This plate carries everything on a small classroom robot and is also its bumper. Datum: above the middle of the wheel axle, x to the rear, mm.

Below it:
- two motor brackets with tenons 9 x 3, 3 high, at (1, ±46.6)
- two gearboxes, each held up by a cable tie 2.5 x 1, which runs round the plate's edge and through the plate at (-7.5, ±44.6)
- a caster on an M8 stud at x = -112, whose wheel swings round it at 14
- a battery board on M3 screws at (-74, ±13) and (3, ±9)

On top:
- a controller, 68.6 x 53.3, rear edge at x = 17
- a driver board, 43 square, centred at x = -82.5, which needs air beneath
- a range sensor whose barrels reach x = -156.8 and give 1.7 in a crash

The sensor's plug, 10.8 wide, hangs through the plate. It reaches 1.45 ahead of its pins (x = -141.9) and 4.4 behind, and must go in one way only.

Tyres start at y = ±70.5. Pupils add M3 parts anywhere and want to see the wiring below. Load 7 N; 5,000 a year, with a new pattern yearly.

A pattern that changes every year rules out a tool, so the plate is laser cut. Clear acrylic, 3 mm thick, shows the leads below and matches the height of the tenons.

It is 134 mm wide, which leaves 3.5 mm to each tyre, and 2.5 mm where a cable tie runs round the edge. The front edge is an arc that reaches x = -156, so it meets the wall once the sensor has given way.

Seventy slots, 4 mm wide, take M3 screws and leads, and one pair lets air under the driver board. At the weakest section near mid-span about 36 mm of material is left. With the caster's wheel swung forward, 7 N x 126 / 4 = 221 N mm, over 54 mm³, is 4.1 MPa.

The tenons get mortises of 9.2 x 3.2 mm, the stud a hole of 8.4 mm, and each cable tie one of 4 mm. The sensor's window is 42 x 12 mm with a notch 1 mm deep in its front edge. The notch floor is 11 mm wide and takes only the plug's short side. Its ends run out at 3 mm radius, because a knock on the nose stretches that edge.

The model, in CadQuery:

```python
"""Plate."""

import cadquery as cq

DRIVE_Y = 57.5  # middle of each gearbox
LEFT, RIGHT = -1, 1
PLATE_T = 3
PLATE_REAR, PLATE_FRONT, PLATE_HALF = 18, -156, 67
PLATE_SHOULDER, PLATE_NECK, PLATE_NOSE = (-23, PLATE_HALF), (-116, 35), (-141.5, 45.5)
REAR_R, SHOULDER_R, NECK_R, NOSE_R = 1.5, 10, 32, 7
SLOT_W = 4
SLOTS = [  # x, y, length, angle; each stands on both sides
    (-148, 13.5, 13, 90), (-141.5, 29.5, 12, 90),
    *[(-123.5, y, 12, 45) for y in (8, 18, 28)],
    (-112, 29, 10, 90), (-112, 17, 7, 90), (-100.5, 27, 9, 105),
    (-86, 35, 14, 105), (-79.5, 37, 14, 105), (-74, 41, 10, 105), (-68, 43, 10, 105), (-61.5, 45, 10, 105), (-54.5, 45, 14, 105),
    (-80, 22, 12, 0), *[(x, 12, 14, 90) for x in (-67.5, -61, -54.5)],
    (-48, 28.5, 12, 90), (-48, 48.5, 13, 90),
    *[(-38.5, y, 14, 45) for y in (17, 29, 41, 53)],
    *[(-29, y, 10, 90) for y in (24, 39, 54)],
    *[(-19.5, y, 14, 135) for y in (17, 29, 41, 53)],
    (-3, 28, 9, 0), (1.5, 36, 9, 0), (10, 28, 8, 0),
    (-82.5, 14, 9, 0),  # air for the fuses under the driver
]
HOLE_D = 3.2  # M3 clearance
HOLES = [(-134.5, 31), (10, 48), (10, 62), (-7.5, 62)]
NECK_HOLE, NECK_HOLE_D = (-91.5, 22.5), 4.5
WINDOW_X, WINDOW_L, WINDOW_W, WINDOW_R = -136.5, 12, 42, 2
NOTCH_W, NOTCH_DEPTH, NOTCH_R = 17, 1, 3  # takes the sensor's plug one way round only; its ends run out round, since a knock on the nose stretches this edge
PORT_AT, PORT_D, PORT_BAR, PORT_ANGLE = (-63, 30), 15, 4, 120  # split round opening in each flank
STUD_HOLE = 8.4  # M8 clearance
TIE_X, TIE_HOLE_Y, TIE_HOLE_D = -7.5, 43.6, 4
TENON_X = 1
TENON_L = 9
TENON_PLAY = 0.2
CASE_HALF = 9.4
CASTER_X = -112
SUPPLY_SCREWS = [(-74, 13), (3, 9)]
BRACKET_Y = DRIVE_Y - CASE_HALF - PLATE_T / 2


def both_sides(points):
    return [(x, side * y) for x, y in points for side in (LEFT, RIGHT)]


plate = (
    cq.Workplane("XY")
    .moveTo(PLATE_REAR, PLATE_HALF)
    .lineTo(*PLATE_SHOULDER)
    .lineTo(*PLATE_NECK)
    .lineTo(*PLATE_NOSE)
    .threePointArc((PLATE_FRONT, 0), (PLATE_NOSE[0], -PLATE_NOSE[1]))
    .lineTo(PLATE_NECK[0], -PLATE_NECK[1])
    .lineTo(PLATE_SHOULDER[0], -PLATE_SHOULDER[1])
    .lineTo(PLATE_REAR, -PLATE_HALF)
    .close()
    .extrude(PLATE_T)
)
for x, radius in ((PLATE_REAR, REAR_R), (PLATE_SHOULDER[0], SHOULDER_R), (PLATE_NECK[0], NECK_R), (PLATE_NOSE[0], NOSE_R)):
    corners = cq.selectors.BoxSelector((x - 0.01, -PLATE_HALF - 1, -1), (x + 0.01, PLATE_HALF + 1, PLATE_T + 1))
    plate = plate.edges("|Z").edges(corners).fillet(radius)

port = (
    cq.Workplane("XY")
    .circle(PORT_D / 2)
    .extrude(PLATE_T)
    .cut(cq.Workplane("XY").rect(PORT_D + 1, PORT_BAR).extrude(PLATE_T))
    .rotate((0, 0, 0), (0, 0, 1), PORT_ANGLE)
    .translate((*PORT_AT, 0))
)
plate = plate.cut(port).cut(port.mirror("XZ"))

slots = cq.Workplane("XY")
for side in (LEFT, RIGHT):
    for x, y, length, angle in SLOTS:
        slots = slots.moveTo(x, side * y).slot2D(length, SLOT_W, side * angle)
plate = plate.cut(slots.extrude(PLATE_T))

holes = (
    cq.Workplane("XY")
    .pushPoints(both_sides(HOLES + SUPPLY_SCREWS))
    .circle(HOLE_D / 2)
    .pushPoints(both_sides([NECK_HOLE]))
    .circle(NECK_HOLE_D / 2)
    .pushPoints(both_sides([(TENON_X, BRACKET_Y)]))
    .rect(TENON_L + TENON_PLAY, PLATE_T + TENON_PLAY)
    .pushPoints(both_sides([(TIE_X, TIE_HOLE_Y)]))
    .circle(TIE_HOLE_D / 2)
    .pushPoints([(CASTER_X, 0)])
    .circle(STUD_HOLE / 2)
    .extrude(PLATE_T)
)
plate = plate.cut(holes)

window = (
    cq.Workplane("XY")
    .center(WINDOW_X, 0)
    .rect(WINDOW_L, WINDOW_W)
    .extrude(PLATE_T)
    .edges("|Z")
    .fillet(WINDOW_R)
)
notch_l = WINDOW_L / 2 + NOTCH_DEPTH
notch = (
    cq.Workplane("XY")
    .center(WINDOW_X - notch_l / 2, 0)
    .rect(notch_l, NOTCH_W)
    .extrude(PLATE_T)
    .edges("|Z")
    .fillet(NOTCH_R)
)
plate = plate.cut(window.union(notch))

result = plate
```
